A micro servo lies on its side on top of a 10 mm square tube, its shaft parallel to the tube. This upright part holds it by its ears. Datum is the tube's axis, seen end on.

The servo's body is 22.8 mm wide and 12.2 mm high, centred 14.1 mm above the axis. Its two M2 ear screws are 27.8 mm apart at that height. The servo comes with its lead attached and must go in from above. Below it a 3 mm shelf lies on the tube. A 3 mm cheek stands against each side of the tube, with a 6 mm high tenon that enters this part at axis height. All are glued.

The servo can twist with 0.18 N m. Its 12 mm horn works a nearly upright link, 17.7 mm beyond the face that the ears lie on. A propeller tilts overhead, so stay within 35 mm of the axis. We build ten a year.

Flat, lightly loaded and full of cut-outs, this is a laser job in 3 mm plywood. At full twist the horn pushes the link with 0.18 / 0.012 = 15 N. That can tip the servo over the lower edge of its opening, 6.1 mm below the ear screws, and pull each screw with 15 x 17.7 / 6.1 / 2 = 22 N. The posts then bend at 22 x 6.1 / (6.4 x 3² / 6) = 14 MPa. Cut the part with the grain of the outer plies upright: birch plywood bears over 40 MPa that way, but with three plies only about 10 MPa across.

The plate is 36 mm wide and runs from 5 mm below the axis to 20 mm above. Its farthest corner is under 27 mm from the axis, inside the propeller's limit.

A 10.4 mm slot from below straddles the tube. A cross slot, 16.4 x 6.2 mm, takes both cheek tenons, which keep the plate square to the tube once glued. The servo's opening is 23.2 mm wide and starts 8 mm up, level with the shelf's top. It is open above, so the servo drops in with its lead. That leaves two posts, 6.4 mm wide, each with a 2.2 mm hole for an ear screw. A 3 mm strip between tube and servo joins the halves.

CAD program (FreeCAD, mm):

```python
"""Servo bulkhead. Straddles the tube; the origin lies on the tube's axis."""

import FreeCAD as App
import Part
from FreeCAD import Vector

PLY = 3
BELLY_Z = 40  # from the ground to the drone's hub: two plywood plates, with the tube under the upper one
GAP = 26  # clear between those two plates
FLOOR_Z = BELLY_Z + PLY
ROOF_Z = FLOOR_Z + GAP
DECK_Z = ROOF_Z + PLY
TUBE = 10
ARM_Z = ROOF_Z - TUBE / 2
SERVO_L = 22.8
SERVO_W = 12.2
SERVO_PITCH = 27.8
SERVO_HOLE_D = 2.2
SERVO_Z = DECK_Z + SERVO_W / 2
BULKHEAD_W, BULKHEAD_LOW, BULKHEAD_HIGH = 36, -5, 20  # heights from the tube's axis
TENON_W, TENON_PLAY = 6, 0.2


def centred_box(width, height, low):
    """Box of the plywood's thickness, centred on x, with its lower side at y = low."""
    return Part.makeBox(width, height, PLY, Vector(-width / 2, low, 0))


bulkhead = centred_box(BULKHEAD_W, BULKHEAD_HIGH - BULKHEAD_LOW, BULKHEAD_LOW)
corners = [e for e in bulkhead.Edges if abs(e.Length - PLY) < 1e-6]
bulkhead = bulkhead.makeFillet(1, corners)

bulkhead = bulkhead.cut(centred_box(TUBE + 2 * TENON_PLAY, 2 * TUBE, TUBE / 2 - 2 * TUBE))
bulkhead = bulkhead.cut(
    centred_box(TUBE + 2 * PLY + 2 * TENON_PLAY, TENON_W + TENON_PLAY, -(TENON_W + TENON_PLAY) / 2)
)
bulkhead = bulkhead.cut(centred_box(SERVO_L + 0.4, 2 * SERVO_W, TUBE / 2 + PLY))
for x in (-SERVO_PITCH / 2, SERVO_PITCH / 2):
    bulkhead = bulkhead.cut(Part.makeCylinder(SERVO_HOLE_D / 2, PLY, Vector(x, SERVO_Z - ARM_Z, 0)))

result = bulkhead
Part.show(result)
```
